Two a year are needed of this pivot piece, which joins one tubular bar of a robot's camera mast to the shoulder. From the pivot axis and the bar's mid-plane: the tube, 20 x 15 mm with 1.5 mm walls, starts 20 mm along and has a 3 mm pin hole at 34 mm. Inboard, the shoulder block begins at 7.7 mm and ends at 20.2 mm; its 16 mm bore holds a tolerance ring, 14 mm inside and 12 mm wide, that slips at 11 N m. Outboard, a fixed ear stands at 8.7 mm. The piece turns in bushes of 10 mm outside diameter, inboard on an 8 mm axle and outboard on an 8 mm stub that the ear holds. An angle sensor, 12 x 11 x 2.2 mm, sits round the axle's tip, 1 to 3.2 mm inboard of the mid-plane.

No more than 11 N m can pass, because the ring slips there. The foot is milled from 6061 flat bar; its body is 15 mm thick, with a round end of R10 that turns freely.

A 14 mm spigot reaches 20.2 mm inboard through the ring. Bored 10 mm for the bushes, it keeps 2 mm of wall and sees 28 MPa in torsion. On the other side a plug of 16.7 x 11.7 mm goes 28 mm into the tube, with 0.15 mm all round for adhesive and a cross hole for a pin. At that hole bending makes 11,000 / 404 = 27 MPa.

The sensor stands in a 3 mm slot, open to the back and below, so it slides in from below and its lead comes out. Above the slot 4.5 mm of metal remain, and beyond its end the full section.

The model, in CadQuery:

```python
"""Left foot."""

import cadquery as cq

LEAD_IN = 0.5
LOWER_L = 413
BAR_W = 20
BAR_T = 15
TUBE_WALL = 1.5
BLOCK_L, BAR_END_L, PLUG_L, BOND = 20, 14, 28, 0.15  # BOND: the play of a plug in its tube, on each side
BLOCK_SLOT = (-11, 11)
FOOT_RING = (14, 16, 12)
PIVOT_BUSH = (8, 10, 5.5, 15, 1)
END_PLAY = 0.2
PIN_D = 3
BAR_PIN_XS = (BLOCK_L + PLUG_L / 2, LOWER_L - BAR_END_L - PLUG_L / 2)
POT = (12, 11, 2.2)
POT_SLOT = 3
POT_SLOT_X = 8
AXLE_TIP_Y = -27.5
POT_Y = AXLE_TIP_Y - 0.5
UPPER_W = 45
BAR_Y = UPPER_W / 2 + PIVOT_BUSH[4] + END_PLAY + BAR_T / 2  # from the mast's middle to the bar's: the mast's next link, UPPER_W wide, stands between its two bars

PLUG_W, PLUG_T = BAR_W - 2 * (TUBE_WALL + BOND), BAR_T - 2 * (TUBE_WALL + BOND)


def round_end(thick, length):
    """The side of a link's end: round about the origin, square at x = length."""
    return (
        cq.Workplane("XZ")
        .moveTo(0, thick / 2)
        .lineTo(length, thick / 2)
        .lineTo(length, -thick / 2)
        .lineTo(0, -thick / 2)
        .threePointArc((-thick / 2, 0), (0, thick / 2))
        .close()
    )


FOOT_SPIGOT = BAR_Y - BLOCK_SLOT[1]  # its end, from the bar's middle
FOOT_SLOT_Y = BAR_Y + POT_Y - POT_SLOT / 2


def make_right_foot():
    plug = (
        cq.Workplane("YZ", origin=(BLOCK_L, 0, 0))
        .rect(PLUG_T, PLUG_W)
        .extrude(PLUG_L)
        .edges("|X")
        .fillet(1)
        .faces(">X")
        .edges()
        .chamfer(LEAD_IN)
    )
    spigot = (
        cq.Workplane("XZ")
        .circle(FOOT_RING[0] / 2)
        .extrude(FOOT_SPIGOT)
        .faces("<Y")
        .edges()
        .chamfer(LEAD_IN)
    )
    bore = (
        cq.Workplane("XZ", origin=(0, BAR_T / 2, 0))
        .circle(PIVOT_BUSH[1] / 2)
        .extrude(BAR_T / 2 + FOOT_SPIGOT)
    )
    pin_hole = (
        cq.Workplane("XY")
        .center(BAR_PIN_XS[0], 0)
        .circle(PIN_D / 2)
        .extrude(BAR_W / 2, both=True)
    )
    return (
        round_end(BAR_W, BLOCK_L)
        .extrude(BAR_T / 2, both=True)
        .union(plug)
        .union(spigot)
        .cut(bore)
        .faces("<Y or >Y")
        .edges(cq.selectors.RadiusNthSelector(0))
        .chamfer(LEAD_IN)
        .cut(pin_hole)
    )


def make_left_foot():
    """The right foot turned over, with a slot for the shoulder's angle sensor."""
    slot = (
        cq.Workplane("XY", origin=(POT_SLOT_X - BAR_W, FOOT_SLOT_Y, POT[1] / 2))
        .slot2D(2 * BAR_W, POT_SLOT)
        .extrude(-BAR_W)
    )
    return make_right_foot().rotate((0, 0, 0), (1, 0, 0), 180).cut(slot)


result = make_left_foot()
```
